Please design the plate that closes the motor space in a robot's elbow joint and carries brake and electronics; 800 a year. Heights are from its seat in the housing, angles from the cable side, counterclockwise seen from the rear.

- Housing: 83 H6 bore below the seat, 115 bore above, three M4 at radius 51 (97, 197, 325°).
- Motor bearing 37 x 7, from -6.2 to 0.8, with a 2 mm wave spring (55 N) behind it.
- Motor winding: 56 to 81 across, ends at -7.
- Rear face at 10. A 44 mm brake hub turns there; its 32 mm end reaches 2.3 below that face, and a 28 mm neck goes on to the bearing.
- Brake pin at radius 35.5, 130°: bush 10 x 10, spring down to 15 below the rear face. It stops 2.8 N m.
- M3 standoffs: radius 42 at 28, 163, 300°; radius 35.5 at 130°, 11.5 either side; radius 43 at 230°, 9 either side.
- M4 cap posts: radius 51.5 at 80, 180, 280°.
- Heat bridge from the drive: two M3, 39 out toward 75°, 11 either side.
- Cable ways outside radius 45: 22 wide at 0°, 11 at 53°.

The plate centres a motor bearing and also takes the drive's heat to the housing, so I turn it from 6061-T6, which conducts well. Pilot and bearing seat are cut in one chucking; holes and notches follow on the mill.

The pilot is 82.98 across and 6 long, and the flange above it is 10 thick and 111 across, which leaves 2 mm all round in the housing. Inside the pilot the metal is 16 thick. That lets the brake spring's pocket go 15 deep and still keep a 1 mm floor toward the motor.

The bearing seat is 8.8 deep, for the ring and its wave spring. The spring presses on a 4.2 mm web. Above the web, a recess 46 across and 3 deep gives the hub's end its room.

Both cable ways are notches open to the edge, so leads can be laid in from the side. The post threads go right through, while the standoff threads stay blind.

The part in CadQuery (millimetres):

```python
"""Medium rear plate. z = 0 lies 27 below its seat in the housing; z points to the rear, x to the cable side."""

import math
import cadquery as cq

EDGE = 0.3  # broken edge and lead-in
REGISTER_PLAY = 0.01  # half the least play between the pilot and the housing's bore
BEARING_PLAY = 0.01  # the front and tail outer rings are bonded, the rear one floats
DRILL_POINT = 140
PITCH = 0.5  # M3
CLEARANCE = 4.5  # M4


def polar(radius, angle):
    return radius * math.cos(math.radians(angle)), radius * math.sin(math.radians(angle))


def slope(angle):
    return math.tan(math.radians(angle))


END_PLAY = 0.2
THREE_POSTS = (80, 180, 280)
BOARD_ANGLES = (28, 163, 300)
PLATE_ANGLES = (97, 197, 325)  # between the posts
LEADS_ANGLE = 53
BRAKE_ANGLE = 130
READER_ANGLE = 230
STAGE_ANGLE = 75  # the drive's row of switches
PIN_OVERTRAVEL = 0.5  # the armature seats before the pin's head does
SPRING_FITTED = 6
SPACER_SPAN = 18  # between the two spacers of a read head
STUD = 4
BRIDGE_FOOT = (34.5, 43.5)
BRIDGE_SCREW, BRIDGE_GRIP = 25, 19

collar = 44
circlip_room = 3  # sunk into the rear plate
pin_length, pin_hollow = 14, 4.5  # hollow: depth of the spring's hole in the shank
pin_span = 16 + 7
pin_radius = 35.5
reader_radius = 43
board_screw_radius = 42
window = 22
post_thread = 4
post_radius = 51.5
rear_bore = 115
stator_outside = 85
rear_pilot = 6
rear_plate = 10

rear_bearing = 21
rear_seat = rear_bearing + rear_pilot
deck = rear_seat + rear_plate  # top of the rear plate
bearing_top = rear_bearing - END_PLAY + 7
bearing_lip = bearing_top + 2
floor = deck - circlip_room
window_floor = stator_outside / 2 + 3.5
leads_radius = rear_bore / 2 - window / 4 - 1.5


def pair(radius, angle, span=SPACER_SPAN):
    """Two spots side by side, such as the spacers of a solenoid or read head."""
    (x, y), (dx, dy) = polar(radius, angle), polar(span / 2, angle + 90)
    return [(x - dx, y - dy), (x + dx, y + dy)]


def drilled(spots, d, depth, drill, drill_depth):
    """Blind holes in the deck, finished to d and depth above the drill's point."""
    hole = (
        cq.Workplane("XZ")
        .polyline([
            (0, 0),
            (0, -drill_depth - drill / 2 / slope(DRILL_POINT / 2)),
            (drill / 2, -drill_depth),
            (drill / 2, -depth),
            (d / 2, -depth),
            (d / 2, 0),
        ])
        .close()
        .revolve(360, (0, 0, 0), (0, 1, 0))
        .val()
    )
    return top.pushPoints(spots).eachpoint(lambda loc: hole.moved(loc), useLocalCoordinates=True)


def tapped(spots, engaged):
    """Blind M3 threads."""
    depth = round(engaged + 1.5 * PITCH + 0.3, 1)
    return drilled(spots, 3, depth, 3 - PITCH, depth + 1.6 * PITCH)


top = cq.Workplane("XY", origin=(0, 0, deck))

# round body, with its square outer corners broken
pilot_r = (stator_outside - 2) / 2 - REGISTER_PLAY
plate_r = (rear_bore - 4) / 2
bearing_r = (37 + BEARING_PLAY) / 2
lip_r = (31 + 1) / 2
recess_r = (collar + 2) / 2
inner_corners = [(pilot_r, rear_seat), (recess_r, floor), (bearing_r, bearing_lip)]

piece = (
    cq.Workplane("XZ")
    .polyline([
        (pilot_r, rear_bearing),
        (pilot_r, rear_seat),
        (plate_r, rear_seat),
        (plate_r, deck),
        (recess_r, deck),
        (recess_r, floor),
        (lip_r, floor),
        (lip_r, bearing_lip),
        (bearing_r, bearing_lip),
        (bearing_r, rear_bearing),
    ])
    .close()
    .revolve(360, (0, 0, 0), (0, 1, 0))
    .edges("%CIRCLE")
    .filter(lambda e: all(math.dist((e.radius(), e.Center().z), corner) > 1e-3 for corner in inner_corners))
    .chamfer(EDGE)
)

# notches for the bus and for the motor's leads
for angle, radius, width in [(0, window_floor + window / 2 - 1, window), (LEADS_ANGLE, leads_radius, window / 2)]:
    notch = top.pushPoints([polar(radius + 10, angle)]).slot2D(20 + width, width, angle).extrude(-rear_plate)
    piece = piece.cut(notch)

# plate screws and post threads
piece = (
    piece.copyWorkplane(top)
    .pushPoints([polar(post_radius - 0.5, angle) for angle in PLATE_ANGLES])
    .hole(CLEARANCE, rear_plate)
    .copyWorkplane(top)
    .pushPoints([polar(post_radius, angle) for angle in THREE_POSTS])
    .hole(post_thread, rear_plate)
)

# spacer threads
board_spots = [polar(board_screw_radius, angle) for angle in BOARD_ANGLES]
spacer_pairs = pair(pin_radius, BRAKE_ANGLE, pin_span) + pair(reader_radius, READER_ANGLE)
piece = piece.cut(tapped(board_spots + spacer_pairs, STUD))

# the seat of the brake pin's bush and the spring's pocket
pin_spot = [polar(pin_radius, BRAKE_ANGLE)]
pocket_depth = pin_length + SPRING_FITTED - pin_hollow - PIN_OVERTRAVEL
piece = piece.cut(top.pushPoints(pin_spot).circle((6 + 0.5) / 2).extrude(-pocket_depth))
piece = piece.cut(drilled(pin_spot, 10, 10, 10 - 0.2, 10 + 1))

# heat bridge threads
piece = piece.cut(tapped(pair(sum(BRIDGE_FOOT) / 2, STAGE_ANGLE, 22), BRIDGE_SCREW - BRIDGE_GRIP))

result = piece
```
